- Side arm of an exoskeleton's knee. It carries one knee bearing and leads the damper's torque down to the shank. A mirrored arm stands on the other side.
- Datum: knee axis, at the knee's mid-width; distances "out" are from there.
- Bearing 45 × 55 × 6, from 18.5 to 24.5 mm out.
- Damper end face 18.45 mm out, with a hub 22 mm across and 1.5 mm high. It takes four 3 mm pins and three M3 screws, 14.6 mm from the axis.
- Shank frame: side face 25 mm out, top 40 mm below the axis. Two 4 mm dowels 26 mm fore and aft, 63.5 mm down; M4 threads 7.5 mm above and below each.
- A sensor, 22 mm across and 12 mm deep, sits on the axis. Three M2.5 screws, 14.6 mm from the axis, hold it by its lugs. Its lever sweeps 34.5 mm out.
- Sensor or coil leads enter the frame 58 mm down, through a grommet for a 7 mm hole in a 3 mm wall. The leg's cables are tied 42 mm behind the axis, 64 mm down.
- Load: 60 Nm, at worst all on one arm, and 500 N. Four a year.

The sensor needs depth and the lever leaves little, so the arm is hollow at the axis. A nose reaches inward through the bearing to the damper's end face. Its 39 mm cup holds the sensor, on a floor 3 mm thick that is pinned and screwed to the damper. The wall round the cup is also 3 mm.

I mill it from 7075: outside and cup first, then the bearing seat. The seat is 44.98 mm, a sliding fit, because a press fit would stretch the thin ring onto its balls.

The arm is 9 mm thick round the axis, which ends 0.5 mm short of the lever, and 6 mm where it lies on the frame. The dowels stand 52 mm apart, so 60 Nm puts 60 000 / 52 = 1150 N on each. With half of the 500 N that makes 1400 N, or 58 MPa on the 6 mm leg. The screws only clamp.

Pockets leave a 3 mm web. A channel in them leads the wires down to a 7 mm hole. A horn at the rear has a 6 mm hole for the cable tie.

The part in CadQuery (millimetres):

```python
"""Knee fork left. Carries a knee bearing and takes the damper's torque down to the shank frame. Each knee has one of each hand.

The origin lies on the knee axis, 25 mm out from the knee's mid-width. x points to the rear, z up and -y out."""

import math
import cadquery as cq

CLEARANCE = {2.5: 2.9, 3: 3.4, 4: 4.5, 5: 5.5, 6: 6.6, 8: 9}
BLADES, BLADE_GAP, BLADE_T = 77, 0.02, 0.3
STACK_Y = (BLADES * BLADE_T + (BLADES + 3) * BLADE_GAP) / 2
POLE_T = 6.1
POLE_HUB = (22, 1.5)
KNEE_FLOAT = 0.05
KNEE_SCREW_R = 14.6
KNEE_PIN = (3, 12)
KNEE_BEARING = (45, 55, 6, 47.5, 51)
KNEE_Y = 24.5
FORK_Y, FORK_T, FORK_LEG_T, FORK_R, FORK_CUP, FORK_FLOOR_T = 25, 9, 6, 32, 39, 3
FORK_RIM_R, FORK_RIM_HOLE, FORK_RIM_ANGLES = (FORK_CUP / 2 + FORK_R) / 2, 3, (0, 90, 175)  # small holes between the rim's pockets
FORK_NOSE = STACK_Y + POLE_T - FORK_Y
FORK_SCREWS = [(x, z) for x in (-26, 26) for z in (-56, -71)]
FORK_DOWEL, FORK_DOWELS = (4, 12), [(x, -63.5) for x in (-26, 26)]  # they take the damper's torque and the payload into the shank frame: 1400 N each at worst
FORK_TIE, FORK_TIE_HOLE, FORK_HORN = (35, -64), 6, (44, -64, 4)


def polar(r, a):
    return r * math.cos(math.radians(a)), r * math.sin(math.radians(a))


def ring_of(r, count, start=0):
    return [polar(r, start + 360 * k / count) for k in range(count)]


def side_view(out):
    """The workplane this far out from the origin, with axes x and z; it faces out."""
    return cq.Workplane("XZ", origin=(0, -out, 0))


def wrap(*circles, on):
    """An outline that runs anticlockwise round circles (x, y, radius); a negative radius is a hollow."""
    ways = [math.degrees(math.atan2(b[1] - a[1], b[0] - a[0]) + math.asin((a[2] - b[2]) / math.dist(a[:2], b[:2]))) - 90 for a, b in zip(circles, circles[1:] + circles[:1])]
    outline = on
    for k, (x, y, r) in enumerate(circles):
        start = ways[k - 1]
        turn = (ways[k] - start) % 360 - 360 * (r < 0)
        spokes = [polar(r, start + f * turn) for f in (0, 0.5, 1)]
        first, middle, last = [(x + dx, y + dy) for dx, dy in spokes]
        outline = outline.lineTo(*first) if k else outline.moveTo(*first)
        outline = outline.threePointArc(middle, last)
    return outline.close()


KNEE_SCREWS, POT_SCREWS = ring_of(KNEE_SCREW_R, 3, 90), ring_of(KNEE_SCREW_R, 3, 30)
KNEE_PINS = [polar(KNEE_SCREW_R, angle) for angle in (50, 130, 250, 290)]  # they take the damper's torque from the spline to the forks
FORK_FLOOR = FORK_NOSE + FORK_FLOOR_T
FORK_STEP_Z, FORK_WEB, FORK_PORT = -36, 3, (0, -58)
GROMMET = (4, 7, 9, 1.5)  # bore, groove, lips across and thick

bore, _, _, shoulder, _ = KNEE_BEARING
face, seat = KNEE_Y + KNEE_FLOAT - FORK_Y, (bore - 0.02) / 2  # g6: it slides into the bearing, and presses no ball
(front, upper), (_, lower), (rear, _), _ = FORK_SCREWS

fork = wrap(
    (0, 0, FORK_R), (-50, -33, -24), (front, upper, 5.5), (front, lower, 5.5), (0, -96, -27),
    (rear, lower, 5.5), FORK_HORN, (52, -30, -26), on=side_view(0),
).extrude(FORK_T)
fork = fork.cut(side_view(FORK_LEG_T).moveTo(0, (FORK_STEP_Z - 90) / 2).rect(120, FORK_STEP_Z + 90).extrude(FORK_T))

# shoulder and seat of the bearing, hollow inside
fork = fork.union(side_view(0).circle(shoulder / 2).extrude(face))
fork = fork.union(side_view(0).circle(seat).extrude(FORK_NOSE).faces(">Y").chamfer(0.4))
fork = fork.cut(side_view(FORK_FLOOR).circle(FORK_CUP / 2).extrude(20))
fork = fork.cut(side_view(FORK_NOSE).circle(POLE_HUB[0] / 2).extrude(20))

# lightening pockets, and a channel for the leads of coil and potentiometer
pocket_top = FORK_STEP_Z - 3
pocket = side_view(FORK_WEB).moveTo(0, (pocket_top - 64) / 2).rect(36, pocket_top + 64).extrude(FORK_T).edges("|Y").fillet(6)
channel = side_view(FORK_WEB).moveTo(0, -22.5).rect(7, 45).extrude(FORK_T)
fork = fork.cut(pocket).cut(channel)

inner, outer = FORK_RIM_R - 3.5, FORK_RIM_R + 3.5
for start, end in ((15, 75), (105, 160), (190, 240), (300, 345)):
    middle = (start + end) / 2
    slot = (
        side_view(FORK_WEB)
        .moveTo(*polar(outer, start))
        .threePointArc(polar(outer, middle), polar(outer, end))
        .tangentArcPoint(polar(inner, end), relative=False)
        .threePointArc(polar(inner, middle), polar(inner, start))
        .tangentArcPoint(polar(outer, start), relative=False)
        .close()
        .extrude(FORK_T - FORK_WEB)
    )
    fork = fork.cut(slot)

# all holes go through; threads are cut at their major diameter
result = (
    fork.copyWorkplane(side_view(FORK_T))
    .pushPoints(KNEE_SCREWS).hole(3.2)
    .pushPoints(POT_SCREWS).hole(2.5)
    .pushPoints(KNEE_PINS).hole(KNEE_PIN[0] + 0.02)
    .pushPoints(FORK_DOWELS).hole(FORK_DOWEL[0] + 0.02)
    .pushPoints([polar(FORK_RIM_R, angle) for angle in FORK_RIM_ANGLES]).hole(FORK_RIM_HOLE)
    .pushPoints(FORK_SCREWS).hole(CLEARANCE[4])
    .pushPoints([FORK_PORT]).hole(GROMMET[1])
    .pushPoints([FORK_TIE]).hole(FORK_TIE_HOLE)
)
```
